A moving carriage needs a firm place for its motor's cable socket. The socket is an angled M23 type with an M16 x 1.5 shank 8 long and a collar 25 across; its axis is vertical and lies 1 mm behind the carriage plate's front edge. The plate has a pocket there, open to the front, 36.4 wide, 10 deep and 30.2 long, with 5.5 corner radii. In its floor are two M3 threads, 24 apart and 22 behind the edge. A cable way 12 wide, cut right through the pocket's 8 mm floor from the front edge on, runs back to the motor, and the leads must drop from the socket and turn into it. Ahead of the edge 50 mm is free. Expect the plug to be pulled by hand and the cable to sway with the carriage. We build 60 a year.

Nearly half of the socket's shank hangs over the plate's edge, so the mount has to bridge from the pocket into the open. I make it a plain block of 6061, 36 x 50 x 13, milled in two set-ups. Its 5.5 corners match the pocket, whose sides keep it from turning when someone pulls the plug.

It projects 20 ahead of the plate. The threaded hole goes right through, 21 from the front end, so the leads come out underneath, straight into the open cable way, and bend back along it. With 13 mm of thickness the shank's 8 mm of thread is fully held. Threaded all the way, though, the hole would leave 5 mm of bare thread and a sharp mouth below the shank, just where the leads turn, and could chafe them. So I open it from below to 17 across and 4 deep, and round its mouth to 1; that leaves 9 mm of thread, 1 more than the shank fills.

Two M3 screws sit 21 behind the socket's axis, clear of its 25 mm collar. Their heads are sunk, with 9.5 mm of metal beneath.

CAD program (build123d, mm):

```python
"""Socket mount.

The origin is on the socket's axis, in the underside that lies on the pocket's floor; z is up.
Behind the plate's front edge means +y here (FAR, not REAR), and that edge is at y = -1.
TERMINAL_Y, TERMINAL_Z and SOCKET_Y are places in the whole machine; only their differences count.
"""

from dataclasses import dataclass
from build123d import *

UP = Vector(0, 0, 1)
REAR = Vector(1, 0, 0)
FAR = Vector(0, 1, 0)
HERE, CUT = Location(), Mode.SUBTRACT
TERMINAL_W = 36
TERMINAL_Y = (85, 135)
TERMINAL_Z = (97, 110)
SOCKET_Y = 106
THREAD = {2.5: (0.45, 2.9, 4.5, 5.5, 2), 3: (0.5, 3.4, 5.5, 6.5, 2.5), 4: (0.7, 4.5, 7, 8, 3),
          5: (0.8, 5.5, 8.5, 10, 4), 6: (1, 6.6, 10, 11, 5), 8: (1.25, 9, 13, 15, 6)}


def spots(facing, points):
    """Places at the points, with z along facing."""
    return [Plane(origin=point, z_dir=facing).location for point in points]


def both(size):
    return (-size, size)


def within(outer, inner):
    return [a * b for a in outer for b in inner]


@dataclass
class Screws:
    """Like screws. Their spots lie on the tapped face, z toward the heads; grip is from there to the screw's origin."""
    name: str
    m: float
    length: float
    grip: float
    spots: list
    kind: str = "ISO4762"


SUNK = "ISO10642"


def grid(facing, xs, ys, zs):
    return spots(facing, [(x, y, z) for x in xs for y in ys for z in zs])


TERMINAL_SCREWS = Screws("Terminal screw", 3, 16, 9.5, grid(UP, both(12), [21], [0]))


def boss(places, d, start, end, mode=Mode.ADD):
    with Locations(*within(places, [Pos(0, 0, (start + end) / 2)])):
        Cylinder(d / 2, abs(end - start), mode=mode)


def hole(places, d, start, end):
    boss(places, d, start, end, CUT)


def outline(plane, corners):
    """A sketch through corners (u, v) or (u, v, radius)."""
    with BuildSketch(plane) as sketch:
        Polygon(*[corner[:2] for corner in corners], align=None)
        for u, v, radius in (corner for corner in corners if len(corner) == 3 and corner[2]):
            fillet(sketch.vertices().sort_by_distance((u, v, 0))[0], radius)
    return sketch.sketch


def prism(axis, corners, start, end, mode=Mode.ADD):
    """An outline extruded along "x" (corners in y, z), "y" (x, z) or "z" (x, y)."""
    plane, way = {"x": (Plane.YZ, REAR), "y": (Plane.XZ, FAR), "z": (Plane.XY, UP)}[axis]
    extrude(outline(Plane(way * start, plane.x_dir, plane.z_dir), corners), end - start, dir=way, mode=mode)


def oblong(u, v, radius=0):
    return [(u[0], v[0], radius), (u[1], v[0], radius), (u[1], v[1], radius), (u[0], v[1], radius)]


def seen(screws, units, piece):
    """The spots of screws that are laid out in the units, as a piece at its own place has them."""
    return within([piece.inverse()], within(units, screws.spots))


def clear(screws, thick, units=(HERE,), piece=HERE, start=0):
    """Clearance holes up to thick above the tapped face, with the counterbore or countersink of the heads."""
    places, (_, wide, _, counterbore, _) = seen(screws, units, piece), THREAD[screws.m]
    hole(places, wide, start, thick)
    if screws.kind == SUNK and thick >= screws.grip:
        rim = 1.12 * screws.m + thick - screws.grip
        with Locations(*within(places, [Pos(0, 0, thick - (rim - wide / 2) / 2)])):
            Cone(wide / 2, rim, rim - wide / 2, mode=CUT)
    elif thick > screws.grip:
        hole(places, counterbore, screws.grip, thick)


thick = TERMINAL_Z[1] - TERMINAL_Z[0]
with BuildPart() as terminal:
    prism("z", oblong(both(TERMINAL_W / 2), [y - SOCKET_Y for y in TERMINAL_Y], 5.5), 0, thick)
    hole([HERE], 16, 0, thick)  # M16 x 1.5
    hole([HERE], 17, 0, 4)  # no thread where the leads turn
    fillet(terminal.faces().sort_by(Axis.Z)[0].inner_wires()[0].edges(), 1)  # its mouth, the only hole in the underside so far
    clear(TERMINAL_SCREWS, thick)

result = terminal.part
```
